One nut has to clamp everything on a motor shaft: brake hub, rotor carrier, bearing and encoder hub. The shaft turns at 3,000 rpm and reverses often.

The nut seats on the encoder hub's rear face; call that zero. The shaft's M40 × 0.75 thread runs from 0.8 to 3.9 mm behind it. A fragile magnetic ring, 50 mm bore and 64 mm outside, lies flush with the seat. A fixed circuit board with a 50.4 mm hole is fitted later, from 1.4 to 3 mm. Other turning parts begin at 4.4 mm.

The tool can come only from the rear: a fixed wall of 67.5 mm bore stands round the ring. Production is 800 a year.

Radially the nut has to fit between a 40 mm thread and the board's 50.4 mm hole. I make it 48 mm outside, which leaves 1.2 mm all round and stays inside the magnetic ring. At 3.6 mm thick it keeps 0.8 mm from the parts behind and still has three full turns of thread in mesh.

A hook spanner would sweep across the ring, so the nut is driven from its rear face. Four 2 mm holes, 2.4 mm deep, lie on a 44.2 mm circle for a pin socket. That leaves about 1 mm of metal on each side of a hole and 1.2 mm under it, so the seating face stays unbroken.

It is C45, bored and threaded on the lathe and then drilled. Steel suits such a fine thread in so short a nut. Threadlocker holds it against the reversals.

The part in CadQuery (millimetres):

```python
"""Locknut."""

import cadquery as cq

EDGE = 0.3
NUT_THREAD = 40
NUT_T, NUT_D, NUT_PINS, NUT_PIN_D, NUT_PIN_DEPTH = 3.6, 48, (22.1, 4, 0), 2, 2.4

pin_radius, pin_count, pin_first = NUT_PINS

nut = (
    cq.Workplane("XY")
    .circle(NUT_D / 2)
    .extrude(NUT_T)
    .edges("%CIRCLE")
    .chamfer(EDGE)
    .faces(">Z")
    .workplane(origin=(0, 0, NUT_T))
    .hole(NUT_THREAD)
    .faces(">Z")
    .workplane(origin=(0, 0, NUT_T))
    .polarArray(pin_radius, pin_first, 360, pin_count)
    .hole(NUT_PIN_D, NUT_PIN_DEPTH)
)

result = nut
```
